- Carries a pipette's motor and joins its removable head to the handle. 5,000 a year.
- Datum: motor axis at the handle's lower edge; z up, y backward, mm.
- Head: a 12 mm neck enters from below to z −2; its 16.4 mm flange is clamped up against the bracket at z −9 by a nut with M18 × 1 thread.
- Motor: 20 mm can, face at z 37.5, 6 mm nose, two M2 screws at x ±5, driven from below. Its 3 mm screw runs down the axis.
- Front shell: two bosses end at z 4, screws at (±6.2, −14).
- Both shells clamp a 3 mm thickness at y −11, z 29.5, leaning 45°, screws at x ±7.5.
- Round the foot the shells leave an oval room about 22 mm wide, from y −20.7 to 10.2; they meet at y −4.7.
- Ejector rod: 3 mm, at y −17, slides 5.5; needs guiding near z 0 and z 55, and its spring stands at z 4.
- Ejector button: must stop at z 62.5, y −13.5.
- Load: 120 N upward from the neck.

The 120 N enters on the axis but leaves through bosses 14 mm ahead of it, which makes 1.7 N·m. Held by the foot alone, the bracket would tip. Forks at z 29.5 give it a second hold about 25 mm higher, where the moment becomes a pair of forces near 66 N. The front spine between them has a web behind it that makes it a T.

I mould it in PBT-GF30 for stiffness. The mould's halves part sideways through the thread, and two slides core the bores. The forks' screw slots open outward for the same reason.

The collar carries 9 mm of M18 × 1. Its bore of 12.25 mm takes the neck, and with a 12 mm slot through the foot it lets a key reach the motor's screws from below.

The foot is 4 mm thick and steps up under its own screws to make room for their heads. The rod's upper guide runs on into a post that stops the button.

The part in CadQuery (millimetres):

```python
"""Motor bracket."""

from math import degrees, radians
import cadquery as cq

DRAFT = 0.6
CLEAR_D = 2.4
EJECT = 5.5
NECK_R = 6
THREAD_D = 18
COLLAR_L = 9
ROD_Y = -17
ROD_D = 3
FOOT_T, SHELF_Z, SHELF_T, ROD_GUIDE_Z, FORK, FORK_X, FORK_T = 4, 35, 2.5, 55, (-11, 29.5), 7.5, 3
FOOT_SCREWS = [(6.2, -14), (-6.2, -14)]
FOOT_STEP = (-11.6, 1.6)
MOTOR_D = 20
MOTOR_NOSE_D = 6
MOTOR_SCREW_X = 5
BUTTON_FOOT = 68
LEAN = 45
DECK = cq.Location((0, -5, 269.5), (LEAN, 0, 0))
SEAM = -8
BEND_END = 9
BEND_R = 40


def rib(half, *points):
    """An outline of (y, z) points, extruded half to each side of the middle, where it is widest."""
    return cq.Workplane("YZ").polyline(points).close().extrude(half, both=True, taper=DRAFT)


def slab(half, y0, y1, z0, z1):
    """A rectangular rib."""
    return rib(half, (y0, z0), (y1, z0), (y1, z1), (y0, z1))


def station(u):
    """The frame at u along the seam of the handle's two shells, which runs straight up past the bracket and bends backward above it."""
    turn = min(max((BEND_END - u) / BEND_R, 0), radians(LEAN))
    return (
        cq.Location((0, BEND_END, SEAM - BEND_R), (degrees(turn), 0, 0))
        * cq.Location((0, u - BEND_END + BEND_R * turn, BEND_R))
    )


# y at which the shells meet; DECK's z counts from 162 below the datum, but only y is used
seam_y = (DECK * station(-60)).toTuple()[0][1]

# the foot, stepped at the front
foot = (
    slab(12, -25, 25, FOOT_STEP[1] - 0.05, FOOT_T + 0.05)
    .union(slab(12, FOOT_STEP[0], 24, -0.05, FOOT_T - 1))
    .intersect(
        cq.Workplane("XY", origin=(0, seam_y - 0.6, -1)).ellipse(10.6, 15.1).extrude(FOOT_T + 2)
    )
)

# the motor's shelf
shelf = slab(12, -25, 25, SHELF_Z - 0.05, SHELF_Z + SHELF_T + 0.05).intersect(
    cq.Workplane("XY", origin=(0, 0, SHELF_Z - 1))
    .circle(MOTOR_D / 2 + 0.8)
    .extrude(5)
    .union(cq.Workplane("XY", origin=(0, -8, SHELF_Z - 1)).rect(8, 8).extrude(5))
)

# two spines, the rod's upper guide and the button's stop
guide, stop = ROD_GUIDE_Z + 3, BUTTON_FOOT - EJECT
front_spine = (
    rib(3.3, (-13.2, FOOT_T - 1), (-10.8, FOOT_T - 1), (-10.8, guide), (-12.4, stop), (-13.2, stop))
    .union(slab(3.3, -20.3, -12, ROD_GUIDE_Z, guide))
    .union(slab(3.3, -14.6, -12.8, ROD_GUIDE_Z + 1, stop))
)
rear_spine = slab(3.3, 6, 9, 1, SHELF_Z + 1)

# a web makes the front spine a T
web = slab(1.3, -11.5, -4.8, 1, SHELF_Z + 1)

# forks that the shells' bosses clamp
fork_slot = cq.Workplane("XY").box(4 + CLEAR_D + 0.02, CLEAR_D, 4).edges("|Z").fillet(1.19)
forks = (
    cq.Workplane("YZ")
    .rect(5.8, FORK_T + 0.14)
    .extrude(10.3, both=True, taper=DRAFT)
    .cut(fork_slot.translate((FORK_X + 2, 0, 0)))
    .cut(fork_slot.translate((-FORK_X - 2, 0, 0)))
    .rotate((0, 0, 0), (1, 0, 0), LEAN)
    .translate((0, *FORK))
)

collar = (
    cq.Workplane("XY", origin=(0, 0, -COLLAR_L))
    .circle(THREAD_D / 2)
    .extrude(COLLAR_L + 0.5)
    .faces("<Z")
    .chamfer(0.6)
)

bracket = (
    foot.union(front_spine)
    .union(rear_spine)
    .union(web)
    .union(shelf)
    .union(forks)
    .union(collar)
)

# the neck's bore and the opening in the foot
bracket = bracket.cut(
    cq.Workplane("XY", origin=(0, 0, -COLLAR_L))
    .circle(NECK_R + 0.125)
    .extrude(COLLAR_L - 0.5, taper=DRAFT)
).cut(cq.Workplane("XY", origin=(0, 0, -2)).circle(4.5).extrude(FOOT_T + 3))

# a key reaches the motor's screws through the collar
key_slot = cq.Sketch().rect(2 * MOTOR_SCREW_X + 2, 3).vertices().fillet(1.4)
bracket = bracket.cut(
    cq.Workplane("XY", origin=(0, 0, -2)).placeSketch(key_slot).extrude(FOOT_T + 3, taper=DRAFT)
)

# the motor's nose and screws
bracket = bracket.cut(
    cq.Workplane("XY", origin=(0, 0, SHELF_Z - 1)).circle((MOTOR_NOSE_D + 0.1) / 2).extrude(5)
).cut(
    cq.Workplane("XY", origin=(0, 0, SHELF_Z - 1))
    .pushPoints([(MOTOR_SCREW_X, 0), (-MOTOR_SCREW_X, 0)])
    .circle(1.1)
    .extrude(5)
)

# the foot's screws and the rod
bracket = bracket.cut(
    cq.Workplane("XY").pushPoints(FOOT_SCREWS).circle(CLEAR_D / 2).extrude(FOOT_T + 1)
).cut(
    cq.Workplane("XY", origin=(0, ROD_Y, -1))
    .circle((ROD_D + 0.25) / 2)
    .extrude(ROD_GUIDE_Z + 5)
)

result = bracket
```
